Between a rinse tank and the worktop's opening, a four-sided jacket holds the tank up and leads its overflow down into the sump. This is its left or right wall.

Datum: the tank's centre, z = 0 on the worktop.
- A flange lies on the worktop; its opening begins at x = 132.
- The worktop's own opening begins at x = 144.
- The jacket's front and rear walls have their inner faces at y = ±135.
- The tank's end walls reach out to x = 132. They are 10 mm thick, centred at y = ±112, and run from z = -248 to -45.
- A spray pipe runs inside, its outer side at x = 130.
- The full tank weighs 180 N, half on each side wall.
- Water with traces of acid; 80 a year.

The wall hangs from the flange and the tank hangs from the wall, so all of it is welded PP. Its inner face is at x = 132, where it meets the tank's end walls and clears the spray pipe by 2 mm. A thickness of 10 mm leaves another 2 mm to the worktop's opening, so the rinser can be lowered in.

The length is 270 mm, to fit between the front and rear walls. The height is the real choice. I take 145 mm, which overlaps each end wall by 100 mm. Two such seams carry 90 N, 45 N each. Going down to the tank's floor would use more sheet and carry nothing more.

The result is a plain rectangle without holes, the same for left and right.

The model, in OpenSCAD:

```openscad
// Jacket side.

$fn = 96;

DECK = [890, 905];
WALL = 10;
JACKET = [132, 135];
JACKET_SIDE = [[JACKET[0], JACKET[0] + WALL], [-JACKET[1], JACKET[1]], [760, DECK[1]]];

function size(ends) = ends[1] - ends[0];

// The board lies flat, its corner at the origin.
cube([size(JACKET_SIDE[1]), size(JACKET_SIDE[2]), size(JACKET_SIDE[0])]);
```
